A robot car's wheel is driven by a micro servo, which this part holds to the outside of an upright chassis flange. Dimensions run from the servo's output axis, with x toward the tail and z up.

- Servo: body 23.2 x 12.5 mm, centred at x −5.5. Its lugs lie against this part's inner face, with M2 screws 27.6 mm apart on the same centre.
- Flange: M3 bolts at x −29.5 and 18.5, z −2 and 8. Its window, 40 x 17 mm, is centred at x −5.5, z 1.5.
- The wheel's inner face runs 7 mm outside the flange; this part and its 2.4 mm high screw heads must stay clear of it.
- The floor is 30 mm below the axis.
- Loads: 0.13 N m of stall torque, and 33 N upward at the wheel, 11 mm outside the flange.
- It must bear screws tightened by technicians without cracking.
- Indoor use; two a car, 1,000 a year.

A flat plate is enough, so it is laser-cut from 3 mm PETG sheet, which doesn't crack under screw heads as acrylic can. With 2.4 mm M3 heads it stands 5.4 mm proud of the flange and leaves 1.6 mm to the wheel.

The window is 23.5 x 12.8 mm, 0.15 mm clear of the servo on each side. Round holes for the lug screws would leave webs under 1 mm to the window. I therefore make them 2.2 mm slots that open into it.

The outline is 62 x 34 mm with 4 mm corners, which leaves 5.3 mm of plastic outside the end bolts. The wheel load twists the plate with 33 x 11 = 363 N mm, shared by the two sides. In a section 27 mm wide beside the bolts that is about 2 MPa. The stall torque puts only 0.13 / 0.0276 = 4.7 N on each lug screw.

The model, in CadQuery:

```python
"""Servo plate. Adapts the flange to a micro servo; the origin lies on the servo's output. It is drawn lying flat: y here is the brief's z, up, and z runs through the thickness. The lug screws lie in slots that open into the window."""

import cadquery as cq

M3_CLEAR = 3.4
M2_CLEAR = 2.2
SIDES = (-1, 1)
WHEEL_R = 30
AXLE_Z = WHEEL_R
SERVO_X = -5.5  # middle of the case, from its output
SERVO_L = 23.2
SERVO_W = 12.5
LUG_PITCH = 27.6
PLATE_L, PLATE_H, PLATE_T, PLATE_Z, PLATE_CORNER, SERVO_PLAY, SERVO_CORNER = 62, 34, 3, 33, 4, 0.3, 0.8
BOLT_PITCH_X, BOLT_PITCH_Z = 48, 10  # the lug holes of a standard servo
BOLT_SPOTS = [(SERVO_X + i * BOLT_PITCH_X / 2, PLATE_Z + k * BOLT_PITCH_Z / 2) for i in SIDES for k in SIDES]

window = (
    cq.Workplane("XY")
    .center(SERVO_X, 0)
    .rect(SERVO_L + SERVO_PLAY, SERVO_W + SERVO_PLAY)
    .extrude(PLATE_T)
    .edges("|Z")
    .fillet(SERVO_CORNER)
)
lug_slots = cq.Workplane("XY").center(SERVO_X, 0).slot2D(LUG_PITCH + M2_CLEAR, M2_CLEAR).extrude(PLATE_T)

plate = (
    cq.Workplane("XY")
    .center(SERVO_X, PLATE_Z - AXLE_Z)
    .rect(PLATE_L, PLATE_H)
    .extrude(PLATE_T)
    .edges("|Z")
    .fillet(PLATE_CORNER)
    .faces(">Z")
    .workplane(origin=(0, 0, 0))
    .pushPoints([(x, z - AXLE_Z) for x, z in BOLT_SPOTS])
    .hole(M3_CLEAR)
    .cut(window)
    .cut(lug_slots)
)

result = plate
```
